Inside a steel-cased rack power unit, bare bars at 240 V run along the rear outlets, and this part is a second barrier between them and the case. Take the case's mid-width and front face as datum, with heights from the floor's upper face. The end walls' inner faces are at x = ±217.8 mm. Ear screws may enter through them 61.2 mm behind the front, 8.6 and 32.6 mm up, and normally stand 2.5 mm inside; a fitter may use longer ones. The live bars and the tips of their tabs lie 67 to 70 mm behind the front, and reach to x = -209.5 mm; live inlet tails reach +198.5 mm. On the floor, the cover's lips begin 81 mm behind the front, and an earth stud with its lug ends 33 mm behind it. The back of the endmost rear outlet reaches to x = -214.5 mm, and the heads of its pegs stand 74.8 mm behind the front. Free height is 41.2 mm. Dry air, no load but handling; 20,000 a year.

A long ear screw would pass close to the bars, so the barrier has to stand in front of the end walls as well as cover the floor. One strip does both: 0.5 mm V0 polycarbonate film, cut on a steel-rule die, stuck to the floor and turned up at both ends over a warm form with a 1 mm inside radius.

The upturned ends stand between x = 214.0 and 214.5 mm. That clears the normal screw tips by 0.8 mm and leaves 4.5 mm to the nearest ends of the live bars. They rise 39 mm, past the upper screws at 32.6 mm, and stop 2.2 mm below the cover.

The strip runs from 40 to 74 mm behind the front. This covers the bars and the screws beside them, and stays clear of the earth lug, the cover's lips and, by 0.8 mm, the outlet's pegs.

The model, in CadQuery:

```python
"""Liner. Insulating film, stuck to the floor and turned up before both end walls."""

import cadquery as cq

WIDTH = 438
LINER_T, LINER_R, LINER_IN, LINER_H, LINER_Y = 0.5, 1, 4.5, 39, (40, 74)  # parts the rear bars from the floor and the spare ear holes

length = WIDTH - 2 * LINER_IN
depth = LINER_Y[1] - LINER_Y[0]

# The space between the turned-up ends, above the floor strip
inside = (
    cq.Workplane("XY", origin=(0, LINER_Y[0], LINER_T))
    .box(length - 2 * LINER_T, depth, LINER_H, centered=(True, False, False))
    .edges("|Y and <Z")
    .fillet(LINER_R)
)

liner = (
    cq.Workplane("XY", origin=(0, LINER_Y[0], 0))
    .box(length, depth, LINER_H, centered=(True, False, False))
    .edges("|Y and <Z")
    .fillet(LINER_R + LINER_T)
    .cut(inside)
)

result = liner
```
